Upper case of a wrist-worn cord lock, 200 a year, used wet. Four cords pull 50 N each; each pawl pushes 32 N down on its pin. In mm, x runs to the elbow, y to the thumb, z off the wrist. The base meets it at z 3, within x −26 to 23.5, y ±16, and holds the arbor up on two posts. Cord eyelets (2.2 × 3): y ±2.75, ±8.25, z 13.6. At (x, z): arbor 3.45 × 28, end flats 0.75 off axis, (10.5, 9.5), with four 12.5 spools, 22 long; pawl pin 2.5 × 28 (2.7, 5.5), 2.5 pawls at y 9.45, 3.95, −1.55, −7.05; rocker pin 2 (−9, 9.55); release bar, a U 14 wide, 1.8 thick, with a rib 4.5 × 1.2 inside each leg at its pin, top z 20, travel 2.5, pin 2 (−1.3, 10.8), springs 2 at x 3.5, y ±13; mode shaft 6 (−15, 8.5), keeper 2 at y 13.1, ball 2.5 (−17.1, 13.7). Screws 2.2: x −20.2, 19.5, y ±12; x −20.2, y 6.7, −4.3.

At 200 a year this much detail in one piece means printing. It is PETG, printed on its open deck, and the roofs inside slope so that they need no supports. Cross holes print badly, so they are drilled or reamed.

The spools' room is 22.3 mm wide, which lets the stack float 0.3. The arbor drops into seats that are open below and flat on one side, which keys it. Each pawl has a 3.1 mm slot. The 2.4 mm ribs between the slots only guide the pawls: they are free at the rear, joined to the case by necks 2.3 mm high under the mode shaft, and far softer than the pawl pin. So the pin bridges the 19.6 mm between the side walls, and bears on 3 mm of wall on the thumb side and 5.4 mm on the other. The middles of these bearings are 23.8 mm apart, so the thumb side takes 4 × 32 × 12.5 / 23.8 = 67 N and the other 61 N. The shorter bearing sees 67 / (3 × 2.5) = 9 MPa, still easy for the print. The pin itself sees 61 × 9.75 − 32 × 5.5 = 419 N mm, or about 270 MPa, which drawn steel bears.

The pawl pin's hole is 2.55 mm, a free fit; the rocker pin's is 1.98, a press fit. The bar's pin runs in a slot, whose upper end stops the bar. The cords enter through 3.4 mm slots with edges rounded to 0.6. Water does not drain that way: the slots end at solid walls, and without drains the spools' room would open only through the eyelets' 1 mm bores and the 0.2 mm gaps round bar and shaft, which hold water. So two 4 mm drain holes run through the rear wall into that room, at y ±5.5, z 6, which leaves 3 mm under the floors of the rear slots. They empty it only with the elbow end lowest: while the hand hangs, the case keeps its water, so after use the glove must be hung up by its fingertips.

The model, in FreeCAD:

```python
"""Housing."""

import math
import FreeCAD as App
import Part
from FreeCAD import Vector

EASE = 0.05  # a side, between the arbor and its seats
LOCK_FRONT, LOCK_REAR, LOCK_WIDTH, LOCK_HEIGHT, LOCK_EDGE = -26, 23.5, 32, 20, 3.5
LOCK_PROFILE = [(-23.5, -4, 0), (LOCK_REAR, -4, 0), (LOCK_REAR, 13, 9), (15, LOCK_HEIGHT, 10),
                (LOCK_FRONT, LOCK_HEIGHT, 8), (LOCK_FRONT, 9, 10)]  # x, z, corner radius
DECK = 3
PLAY = 0.2  # a side, wherever a piece runs in a printed one
PITCH = 5.5
LANES = [PITCH * k for k in (1.5, 0.5, -0.5, -1.5)]  # index to little finger
SLOT_WIDTH, FRONT_WALL, FRONT_SLOT_END, RIB_EDGE = 3.4, -22.6, -13, 0.6
REAR_SLOT = [(13.3, 21), (13.3, 17.4), (19.7, 11), (25, 11), (25, 21)]  # x, z; its floor slopes over the spool
EYE_Z = 13.6
EYE_SEAT = 2.3
ROOM = [(4.9, 0), (17.1, 0), (17.1, 12.2), (14.5, 14.8), (7.2, 19.5), (-7.2, 18), (-17, 10.9), (-15, 7.1), (-9.3, 7.1),
        (-1.8, 5.85), (-0.3, 5.85), (1.6, 7.75), (4.9, 7.75)]
END_FLOAT, WHEEL_GAP = 0.3, 0.3  # of all spools and spacers together along the arbor; between the teeth and the ribs
ROOM_WIDTH = len(LANES) * PITCH + END_FLOAT
DRAIN, DRAIN_HOLE = (5.5, 6), 4  # y to each side, and z; under the rear slots
SPOOL = (10.5, 9.5)
WHEEL = 12.5
WHEEL_THICK = 2.7
DRUM_WIDTH = 2
FLANGE_THICK = 0.6
SPOOL_LENGTH = WHEEL_THICK + DRUM_WIDTH + FLANGE_THICK
SPACER_THICK = PITCH - SPOOL_LENGTH
WHEELS = [y + PITCH / 2 - SPACER_THICK - WHEEL_THICK / 2 for y in LANES]  # the planes of wheels and pawls
ARBOR = 3.45
ARBOR_LENGTH = 28
ARBOR_FLAT = 0.75
PIN = 2
PIN_SEAT = 1.98
PIVOT = (2.7, 5.5)
PIVOT_SEAT = 2.55
PAWL_SLOT = WHEEL_THICK + 2 * PLAY
PAWL_ROOM = (-18.7, 9.1)
LEAF_THICK = 0.15
COMB_Y = sum(WHEELS) / len(WHEELS)
BAR_WIDTH = 14
BAR_WALL = 1.8
BAR_TRAVEL = 2.5
BAR_RIB = (4.5, 1.2)
BAR_FLOOR = LOCK_HEIGHT - BAR_WALL - BAR_TRAVEL
CROSS, ROCKER_PIVOT = (-1.3, 10.8), (-9, 9.55)  # x, z
BAR_SPRING = (3.5, 13)
BAR_SPRING_Z = 9
BAR_COIL = 2
CAM = (-15, 8.5)
CAM_SHAFT = 6
CAM_END = -14
KEEPER_Y = 13.1
KEEPER_HOLE = 2.1
BALL_HOLE = 2.6
DETENT_RADIUS = 5.6
DETENT_ANGLE = 112
DETENT_FLOOR = 10.6
DETENT = (CAM[0] + DETENT_RADIUS * math.cos(math.radians(DETENT_ANGLE)), CAM[1] + DETENT_RADIUS * math.sin(math.radians(DETENT_ANGLE)))
SCREW_LENGTH = 6.5
SCREW_PILOT = 1.9
SCREW_SEAT = 1.35
FRONT_SCREW, REAR_SCREW = (-20.2, 12), (19.5, 12)
SCREWS = [(x, side * y) for x, y in (FRONT_SCREW, REAR_SCREW) for side in (-1, 1)]
COMB_SCREWS = [(FRONT_SCREW[0], COMB_Y + side * PITCH) for side in (-1, 1)]

X, Y = Vector(1, 0, 0), Vector(0, 1, 0)


def rounded_outline(points):
    """A flat face through (x, z, corner radius)."""
    corners = [Vector(x, 0, z) for x, z, radius in points]
    bends = []  # start, middle and end of each corner's arc
    for i, corner in enumerate(corners):
        radius = points[i][2]
        before = (corners[i - 1] - corner).normalize()
        after = (corners[(i + 1) % len(corners)] - corner).normalize()
        half = before.getAngle(after) / 2
        reach = radius / math.tan(half)
        middle = corner + (before + after).normalize() * (radius / math.sin(half) - radius)
        bends.append((corner + before * reach, middle, corner + after * reach))
    edges = []
    for i, (start, middle, end) in enumerate(bends):
        edges.append(Part.LineSegment(bends[i - 1][2], start).toShape())
        if points[i][2]:
            edges.append(Part.Arc(start, middle, end).toShape())
    return Part.Face(Part.Wire(edges))


def lock_form():
    """The outside that housing and base share."""
    face = rounded_outline(LOCK_PROFILE)
    face.translate(Vector(0, -LOCK_WIDTH / 2, 0))
    form = face.extrude(Vector(0, LOCK_WIDTH, 0))
    edges = [e for e in form.Edges if abs(e.CenterOfMass.y) > LOCK_WIDTH / 2 - 0.1 and e.CenterOfMass.z > LOCK_PROFILE[0][1] + 0.1]
    return form.makeFillet(LOCK_EDGE, edges)


def pocket(x0, x1, ys, width, z0, z1):
    """Equal boxes, one at each of ys."""
    return [Part.makeBox(x1 - x0, width, z1 - z0, Vector(x0, y - width / 2, z0)) for y in ys]


def prism(points, y, width):
    """A polygon through (x, z), half its width to each side of y."""
    corners = [Vector(x, y - width / 2, z) for x, z in points]
    return Part.Face(Part.makePolygon(corners + corners[:1])).extrude(Vector(0, width, 0))


def slot(a, b, width, way):
    """A slot with its ends' centres at a and b, extruded by way."""
    along = (b - a).normalize() * (width / 2)
    across = along.cross(way).normalize() * (width / 2)
    curves = [Part.LineSegment(a + across, b + across), Part.Arc(b + across, b + along, b - across),
              Part.LineSegment(b - across, a - across), Part.Arc(a - across, a - along, a + across)]
    return Part.Face(Part.Wire([c.toShape() for c in curves])).extrude(way)


side, top = LOCK_WIDTH / 2, LOCK_HEIGHT + 1
bar, leg, rib = BAR_WIDTH / 2 + PLAY, BAR_WALL + PLAY, BAR_RIB[0] / 2 + PLAY
form = lock_form()
part = form.cut(pocket(LOCK_FRONT - 1, LOCK_REAR + 1, [0], 2 * LOCK_WIDTH, LOCK_PROFILE[0][1] - 1, DECK))

# ribbed ends
part = part.cut(pocket(LOCK_FRONT - 1, FRONT_WALL, LANES, SLOT_WIDTH, 0, top))
part = part.cut(pocket(LOCK_FRONT - 1, FRONT_SLOT_END, LANES, SLOT_WIDTH, BAR_FLOOR, top))
part = part.cut([prism(REAR_SLOT, y, SLOT_WIDTH) for y in LANES]).removeSplitter()
skin = form.Shells[0]
ribs = [e for e in part.Edges if any(abs(abs(e.CenterOfMass.y - y) - SLOT_WIDTH / 2) < 0.01 for y in LANES)
        and skin.distToShape(Part.Vertex(e.valueAt((e.FirstParameter + e.LastParameter) / 2)))[0] < 0.01]
part = part.makeFillet(RIB_EDGE, ribs)

# seat of the release bar, with the grooves for its ribs and the pockets for its springs
part = part.cut(pocket(-bar, bar, [0], 2 * LOCK_WIDTH, BAR_FLOOR, top))
part = part.cut(pocket(-bar, bar, [-side, side], 2 * leg, 0, top))
part = part.cut(pocket(CROSS[0] - rib - BAR_RIB[1], CROSS[0] + rib, [-side, side], 2 * (leg + BAR_RIB[1]), 0, top))
part = part.cut([slot(Vector(BAR_SPRING[0], y - 1, BAR_SPRING_Z), Vector(BAR_SPRING[0], y + 1, BAR_SPRING_Z),
                      BAR_COIL + 2 * PLAY, Vector(0, 0, top)) for y in (-BAR_SPRING[1] - 1, BAR_SPRING[1] + 1)])

# room of spools and rocker, the pawls' slots, and the tendons' ways with their eyelets' seats
part = part.cut(prism(ROOM, 0, ROOM_WIDTH))
part = part.cut(Part.makeCylinder(WHEEL / 2 + WHEEL_GAP, ROOM_WIDTH, Vector(SPOOL[0], -ROOM_WIDTH / 2, SPOOL[1]), Y))
part = part.cut(pocket(PAWL_ROOM[0], SPOOL[0], WHEELS, PAWL_SLOT, 0, PAWL_ROOM[1]))
part = part.cut([Part.makeCylinder(EYE_SEAT / 2, -FRONT_WALL, Vector(FRONT_WALL, y, EYE_Z), X) for y in LANES])

# drains through the rear wall, which empty the spools' room when the elbow end is lowest
part = part.cut([Part.makeCylinder(DRAIN_HOLE / 2, LOCK_REAR, Vector(SPOOL[0], s * DRAIN[0], DRAIN[1]), X) for s in (-1, 1)])

# the arbor's seats, which key it by its flats
reach = ARBOR_LENGTH / 2 + PLAY
seats = slot(Vector(SPOOL[0], -reach, 0), Vector(SPOOL[0], -reach, SPOOL[1]), ARBOR + 2 * EASE, Vector(0, 2 * reach, 0))
seats = seats.cut(pocket(SPOOL[0] + ARBOR_FLAT + EASE, SPOOL[0] + ARBOR, [0], LOCK_WIDTH, -ARBOR, top))
part = part.cut(seats)

# holes of pivot pin and rocker pin, and the cross pin's slot, whose end is the bar's upper stop
for (x, z), seat in ((PIVOT, PIVOT_SEAT), (ROCKER_PIVOT, PIN_SEAT)):
    part = part.cut(Part.makeCylinder(seat / 2, LOCK_WIDTH, Vector(x, -side, z), Y))
middle, half = CROSS[1] - PLAY - BAR_TRAVEL / 2, (BAR_TRAVEL + 0.04) / 2
part = part.cut(slot(Vector(CROSS[0], -side, middle - half), Vector(CROSS[0], -side, middle + half),
                     PIN + 2 * PLAY, Vector(0, LOCK_WIDTH, 0)))

# mode tab: its bore, and the holes of its detent and its keeper
part = part.cut(Part.makeCylinder(CAM_SHAFT / 2 + PLAY, side - CAM_END + PLAY, Vector(CAM[0], side, CAM[1]), -Y))
part = part.cut(Part.makeCylinder(BALL_HOLE / 2, side - DETENT_FLOOR, Vector(DETENT[0], side, DETENT[1]), -Y))
part = part.cut(Part.makeCylinder(KEEPER_HOLE / 2, CAM[1] - DECK, Vector(CAM[0], KEEPER_Y, DECK)))
for screws, seat in ((SCREWS, SCREW_SEAT), (COMB_SCREWS, DECK - LEAF_THICK)):
    part = part.cut([Part.makeCylinder(SCREW_PILOT / 2, SCREW_LENGTH + seat - DECK + 1, Vector(x, y, DECK)) for x, y in screws])

result = part.removeSplitter()
Part.show(result)
```
